A removable plastic shield closes a window in the front of an instrument's cover, which is 1.5 mm aluminium sheet. The shield lies flush in the window, with its back in the plane of the cover's inner face. Four disc magnets, 3 mm across, sit flush in that back. Two are near the window's top edge and two near its bottom edge, each 24.5 mm from the centre line and 4.3 mm inside the edge.

Design the part that the magnets hold to; one goes at each edge. Each magnet should pull with about 2 N, so that the shield comes off by hand.

Behind the window the cover's inside is flat for 28 mm each side of the centre line, then the bends begin. A moving screw head passes 2.5 mm behind the inner face. The area is wiped with 70% ethanol. We need 300 a year.

Aluminium gives the magnets nothing to hold, so this is a plate of DC01 steel, bonded to the cover's inner face and reaching into the window. It is laser-cut and tumbled, then plated with 8 µm of zinc against the wet wiping.

- **Thickness 1.5 mm.** This leaves 1 mm to the passing screw head. It is also enough steel: a magnet's face is 7.1 mm², and the ring of plate under its rim is π × 3 × 1.5 = 14 mm².
- **Width 55 mm.** The plate reaches 1.5 mm past each magnet and stops 0.5 mm short of the cover's bends.
- **Height 22 mm.** About 8 mm shows in the window, as a ledge for the shield and its magnets. Nearly 14 mm lies on the cover, giving about 750 mm² of bond for a pull of only 4 N.

The corners have a 2 mm radius. With no holes or bends, the same plate serves both edges.

The model, in build123d:

```python
"""Shield seat.

X = 0 is the centre line and Z = 0 the plate's own mid-height. The cover's outer face is at Y = -66 (TOWER_FRONT), and +Y points into the instrument.
"""

from build123d import *

X = Vector(1, 0, 0)
Y = Vector(0, 1, 0)
SHEET = 1.5
TOWER_FRONT = -66


def pm(half, middle=0):
    return middle - half, middle + half


def prism(axis, span, outline, mode=Mode.ADD):
    """Extrudes an outline of (u, v) or (u, v, corner radius) over a span of X (u, v = y, z), Y (x, z) or Z (x, y)."""
    plane = Plane.YZ.offset(min(span)) if axis == X else Plane.XZ.offset(-max(span)) if axis == Y else Plane.XY.offset(min(span))
    with BuildSketch(plane) as sketch:
        Polygon(*[corner[:2] for corner in outline], align=None)
        for u, v, radius in (corner for corner in outline if len(corner) == 3 and corner[2]):
            fillet(sketch.vertices().sort_by_distance((u, v, 0))[0], radius)
    extrude(sketch.sketch, abs(span[1] - span[0]), dir=plane.z_dir, mode=mode)


def rect(u, v, radius=0):
    return [(u[0], v[0], radius), (u[1], v[0], radius), (u[1], v[1], radius), (u[0], v[1], radius)]


with BuildPart() as part:
    prism(Y, (TOWER_FRONT + SHEET, TOWER_FRONT + 2 * SHEET), rect(pm(27.5), pm(11), 2))

result = part.part
```
